This block joins a tilting camera's two side plates to the spindle that rolls them. 200 a year, under water, up to 1.5 bar of gas inside.

The datum is its rear face, on the roll axis. The spindle's 21.95 mm nose enters 6 mm, with an O-ring on it; a 45 mm flange pulls up against the face with four M3 screws on a 35 mm circle, reaching 3.4 mm in.

The side plates lie 26 mm either side of centre. Each is held by M2.5 screws 7 and 26 mm ahead of the face, 22.3 above and below the axis. Inside, a 16 mm motor with a 16.6 mm bush lies crosswise, axis 16.5 mm ahead, and wires must get past it.

The camera tilts 90 degrees up and down about an axis 70 mm ahead. Its back sweeps a 40.6 mm radius, and its body is 64 mm round. A head-on knock is 200 N.

It has to hold gas round a motor while the camera swings close in front. I start from a 74 mm round of 6061, 42 long, turned with five grooves, then mill the sides flat at 52 mm.

A 17 x 32 mm room runs straight through from side to side. The motor fits across it, and the wires pass below. Each open side has a groove for a 1.2 mm cord, which the side plate closes.

In front, a 41.3 mm radius hollow leaves 0.7 mm to the camera's back. A second, upright cut of 66 mm diameter lets the body stand vertical. The web between hollow and room is 3.7 mm at its thinnest, with only 1 mm left beside the seal groove, so the room can't move forward.

Behind the room 8 mm of wall takes the spindle's 22 mm bore, coned at its mouth for the O-ring, and blind M3 threads 4.4 deep.

The model, in build123d:

```python
"""Fork base. The origin lies on the roll axis, 56 behind the rear face, which is at y = -56; x points left, y aft and z up."""

import math
from build123d import *

SIDES = (1, -1)  # left, right
PITCH = {2: 0.4, 2.5: 0.45, 3: 0.5, 4: 0.7, 5: 0.8, 6: 1}  # ISO 261 coarse
GROOVE = {1.2: (1.7, 0.9), 2: (2.7, 1.5)}  # face groove for a cord: width, depth
LAND = 1  # between a room and its groove
LEAD_IN, LEAD_IN_ANGLE = 1.2, 30  # cone at the mouth of a bore that an O-ring enters
SPINDLE_NOSE = 22
FORK_HUB_PCD = 35
FORK_D, FORK_REAR, FORK_FRONT, FORK_W, SCOOP_R, TILT_Y = 74, -56, -98, 52, 41.3, -126
FORK_RIBS, FORK_RIB_Y, RIB_PITCH, RIB_W = 5, -67, 6, 3
HEAD_M = 0.5
PINION_TEETH = 14
IDLER_TEETH = 80
TILT_TEETH = 40
IDLER_Y = TILT_Y + HEAD_M * (IDLER_TEETH + TILT_TEETH) / 2
TILT_MOTOR_Y = IDLER_Y + HEAD_M * (IDLER_TEETH + PINION_TEETH) / 2
FORK_ROOM = (17, 32)
CHEEK_HOLES = [(y, z) for y in (-63, -82) for z in (22.3, -22.3)]
CAMERA_D = 64
DOWN = (Align.CENTER, Align.CENTER, Align.MAX)
X, Y, Z = Vector(1, 0, 0), Vector(0, 1, 0), Vector(0, 0, 1)
FLIP = Rot(180, 0, 0)


def spot(at, out, along=None):
    """A place on a face: z points out of it."""
    return Location(Plane(at, x_dir=along or (Y if abs(out.X) > 0.99 else X if abs(out.X) < 0.01 else Z), z_dir=out))


def up(z):
    return Pos(0, 0, z)


def ring(pcd, count, z, start=0, down=False):
    return [Rot(0, 0, start + 360 * k / count) * Pos(pcd / 2, 0, z) * (FLIP if down else Pos()) for k in range(count)]


def within(place, spots, lift=0):
    return [place * s * up(lift) for s in spots]


def drill(places, d, depth):
    with Locations(*places):
        Cylinder(d / 2, depth, align=DOWN, mode=Mode.SUBTRACT)


def tap(places, m, depth, pitch=None):
    """A blind thread; its tap drill goes two pitches deeper."""
    pitch = pitch or PITCH[m]
    drill(places, m, depth)
    drill(places, m - pitch, depth + 2 * pitch)


def sealed_bore(places, d, depth, lead_in=LEAD_IN):
    drill(places, d, depth)
    with Locations(*places):
        Cone(d / 2, d / 2 + lead_in * math.tan(math.radians(LEAD_IN_ANGLE)), lead_in, align=DOWN, mode=Mode.SUBTRACT)


def section(points):
    """Half the section of a turned piece, from (diameter, z) or (diameter, z, chamfer)."""
    corner = [Vector(p[0] / 2, p[1]) for p in points]
    outline = []
    for k, (p, c) in enumerate(zip(points, corner)):
        ways = corner[k - 1] - c, corner[(k + 1) % len(points)] - c
        outline += [c + w.normalized() * p[2] for w in ways] if len(p) > 2 else [c]
    with BuildSketch(Plane.XZ) as half:
        with BuildLine():
            Polyline(*outline, close=True)
        make_face()
    return half.sketch


def hull(circles, plane=Plane.XY, grow=0):
    """The outline of a band round circles (x, y, radius), which are listed anticlockwise; a circle with a negative radius dents it from outside."""
    circles = [(Vector(x, y), r + grow) for x, y, r in circles]
    ways = []
    for (a, ra), (b, rb) in zip(circles, circles[1:] + circles[:1]):
        ways.append(math.degrees(math.atan2((b - a).Y, (b - a).X) - math.acos((ra - rb) / (b - a).length)))
    on = lambda k, angle: circles[k % len(circles)][0] + Vector(circles[k % len(circles)][1], 0).rotate(Axis.Z, angle)
    with BuildSketch(plane) as outline:
        with BuildLine():
            for k, way in enumerate(ways):
                turn = (way - ways[k - 1]) % 360 - 360 * (circles[k][1] < 0)
                ThreePointArc(on(k, ways[k - 1]), on(k, ways[k - 1] + turn / 2), on(k, way))
                Line(on(k, way), on(k + 1, way))
        make_face()
    return outline.sketch


def oblong(w, h, r, middle=0):
    return [(u * (w / 2 - r), middle + v * (h / 2 - r), r) for u, v in ((1, -1), (1, 1), (-1, 1), (-1, -1))]


def seal_groove(room, plane, cord):
    """Cuts the groove that runs round a room, into the face whose outside the plane's z points to."""
    wide, deep = GROOVE[cord]
    extrude(hull(room, plane, LAND + wide) - hull(room, plane, LAND), deep, dir=-plane.z_dir, mode=Mode.SUBTRACT)


def along_x(x):
    """The side view: x aft, y up."""
    return Plane.YZ.offset(x)


NECK = spot((0, 0, 0), Y, -Z)  # z aft, x down
FORK_CAVITY = [(y + TILT_MOTOR_Y, z, r) for y, z, r in oblong(*FORK_ROOM, 5)]
FORK_SECTION = [(0, FORK_FRONT), (FORK_D, FORK_FRONT, 1.5), (FORK_D, FORK_REAR, 5), (0, FORK_REAR)]
FORK_GROOVES = [FORK_RIB_Y - k * RIB_PITCH for k in range(FORK_RIBS)]
FORK_BORE_DEPTH = FORK_REAR - TILT_MOTOR_Y - FORK_ROOM[0] / 2


def ribs(d, places):
    with Locations(*[up(z) for z in places]):
        Torus(d / 2, RIB_W / 2, mode=Mode.SUBTRACT)


with BuildPart() as blank:
    revolve(section(FORK_SECTION), Axis.Z)
    ribs(FORK_D, FORK_GROOVES)
with BuildPart() as base:
    add(blank.part.moved(NECK))
    Box(FORK_W, -4 * TILT_Y, 2 * FORK_D, mode=Mode.INTERSECT)
    drill([spot((FORK_W, TILT_Y, 0), X)], 2 * SCOOP_R, 2 * FORK_W)
    drill([Pos(0, TILT_Y, FORK_D)], CAMERA_D + 2, 2 * FORK_D)  # lets the camera look straight up and down
    extrude(hull(FORK_CAVITY, along_x(-FORK_W / 2)), FORK_W, mode=Mode.SUBTRACT)
    for s in SIDES:
        face = Plane((s * FORK_W / 2, 0, 0), x_dir=Y, z_dir=X * s)
        seal_groove(FORK_CAVITY, face, 1.2)
        tap([Location(face) * Pos(y, z) for y, z in CHEEK_HOLES], 2.5, 8)
    sealed_bore([NECK * up(FORK_REAR)], SPINDLE_NOSE, FORK_BORE_DEPTH + 1)
    tap(within(NECK, ring(FORK_HUB_PCD, 4, FORK_REAR, 45)), 3, 4.4)

result = base.part
```
